- Carries a servo on the next member of a small robot's limb. Each robot has two at the knees and four in the upper arms: 24 a year.
- It must fit the servo's tail as well as its long side. Datum: that edge, mm.
- Flanges: outer faces 31.5 apart, each with two M2.5 holes, 17 apart and 2.8 in from the edge.
- Between the flanges the servo's body starts 5.4 in from the edge.
- A raised lid on each face starts 6.8 in from the long side, 7.6 from the tail.
- Next member: a flat face 3 beyond the edge, with four M2.5 screws on an 11.4 square. Heads are 2.5 high, nuts 2.
- Load: 3.7 N m at stall about the servo's axis, which is square to the flanges.

Tail and side share the same hole spacing, so one shallow U serves all six places. It is 1.5 mm 5052-H32, laser-cut and folded, 26 mm long.

The sides stand 31.7 mm apart. That gives 0.1 mm of play on each flange, which the screws draw shut.

Their height comes from the tighter case, the long side: 3 mm to the edge plus 6.8 to the lid, less 0.3 clearance, makes 9.5. At the tail the same side stops 1.1 mm short of the lid.

The base's outer face lies 3 mm beyond the servo's edge, so 1.5 mm stays free inside it. With the body set back by 5.4, heads or nuts have 6.9 mm of room. Stall torque pulls on two of the four base screws with 3,700 / (2 x 11.4) = 162 N each, an easy load for M2.5.

The model, in OpenSCAD:

```openscad
// Servo channel. Takes any two neighbouring flange holes, at the servo's tail or on its side.

$fn = 96;

SERVO_W = 35.6;
FLANGE_SPAN = 31.5;
LID_W = 22;
HOLE_PITCH = 17;
HOLE_EDGE = 2.8;
CHANNEL_T = 1.5;
M25_CLEAR = 2.7;
LID_CLEAR = 0.3;
SLIP = 0.1;
SQUARE = 11.4;  // four screws join two brackets back to back
CHANNEL_W = 26;
CHANNEL_SPAN = FLANGE_SPAN + 2 * SLIP;
CHANNEL_BACK = 2 * CHANNEL_T;  // from the servo's edge to a channel's outer face
CHANNEL_HOLE = CHANNEL_BACK + HOLE_EDGE;
CHANNEL_H = SERVO_W / 2 + CHANNEL_BACK - LID_W / 2 - LID_CLEAR;

eps = 0.01;

// The corners of a hole pattern.
function grid(size) = [for (i = [-1, 1], k = [-1, 1]) [i * size[0] / 2, k * size[1] / 2]];

module round_holes(spots, d) {
    for (p = spots)
        translate(p) circle(d = d);
}

// A rounded rectangle, centred along x, standing on y = 0.
module rounded_rect(w, h, r) {
    translate([0, h / 2])
        offset(r = r) square([w - 2 * r, h - 2 * r], center = true);
}

// A U of sheet: the base's outer face on z = 0, span between the cheeks along x, their outline given in y and z.
module folded(span, t, width, height) {
    intersection() {
        rotate([90, 0, 0])
            linear_extrude(2 * width, center = true)
                difference() {
                    rounded_rect(span + 2 * t, 2 * height + 20, 2 * t);
                    translate([0, t]) rounded_rect(span, 2 * height + 20, t);
                }
        rotate([90, 0, 90])
            linear_extrude(2 * span, center = true)
                children();
    }
}

// A plain flange from y0 to y1 with round corners and a row of holes.
module lip(y0, y1, height, holes, d, r = 2) {
    difference() {
        hull() {
            translate([y0, 0]) square([y1 - y0, height - r]);
            for (y = [y0 + r, y1 - r])
                translate([y, height - r]) circle(r);
        }
        round_holes(holes, d);
    }
}

holes = [for (s = [1, -1]) [s * HOLE_PITCH / 2, CHANNEL_HOLE]];

difference() {
    folded(CHANNEL_SPAN, CHANNEL_T, CHANNEL_W, CHANNEL_H)
        lip(-CHANNEL_W / 2, CHANNEL_W / 2, CHANNEL_H, holes, M25_CLEAR);
    translate([0, 0, -eps])
        linear_extrude(CHANNEL_T + 2 * eps)
            round_holes(grid([SQUARE, SQUARE]), M25_CLEAR);
}
```
